- A wheel's bearing housing is screwed to one side of a steel wall, and its gearmotor to the other. This part makes their axes agree.
- Datum: the wall's outer face.
- The motor's boss, 11.97 across, stands 2 out of it.
- The housing's bore is 22 H7, open toward the wall. Two ball bearings, 22 outside, start at 9.5, and this part keeps them from sliding back toward the wall.
- An axle collar, 13 across, turns inside the housing from 2.5 to 9.5, between the boss and the bearings.
- Load: the bearings' side thrust, a few tens of newtons, and up to 60 N crosswise if the housing's screws slip.
- Indoors, 6,000 a year.

Only two diameters matter, and they must be concentric: the outside in the housing and the land on the boss. Turning both in one set-up gives that directly, which a moulded piece wouldn't. Aluminium 6061 cuts fast and is strong enough for so small a load.

The outside is 21.98, a sliding fit in the 22 bore. The land is 12 in diameter and 2 long, since the boss reaches in only 2 and a longer fit would guide nothing. Beyond the land the bore opens to 18, so the 13 mm collar turns with 2.5 of room all round. Endwise it has 0.5: the collar starts at 2.5, and if the narrower land ran on to there, the least error in length would make it rub. At 2 the land still takes all of the boss that stands out of the wall.

The length is 9.5, from the wall to the first bearing, whose outer ring rests against the rim that the relief leaves. A chamfer of 0.4 outside leads the ring into the housing, and one of 0.3 in the land leads it onto the boss.

The part in CadQuery (millimetres):

```python
"""Pilot ring. Centres the housing on the motor's boss, and holds the bearings against its lip."""

import cadquery as cq

MOTOR_BOSS = 12
BEARING_D = 22
PILOT_RING_D, PILOT_L, PILOT_LAND, PILOT_RELIEF = BEARING_D - 0.02, 9.5, 2, 18  # the ring that centres the bearing housing on the motor's boss; its land ends 0.5 short of the axle's collar


r, bore, relief = PILOT_RING_D / 2, MOTOR_BOSS / 2, PILOT_RELIEF / 2
result = (
    cq.Workplane("XZ")
    .polyline([(bore + 0.3, 0), (r, 0), (r, PILOT_L - 0.4), (r - 0.4, PILOT_L), (relief, PILOT_L), (relief, PILOT_LAND), (bore, PILOT_LAND), (bore, 0.3)])
    .close()
    .revolve(360, (0, 0, 0), (0, 1, 0))
)
```
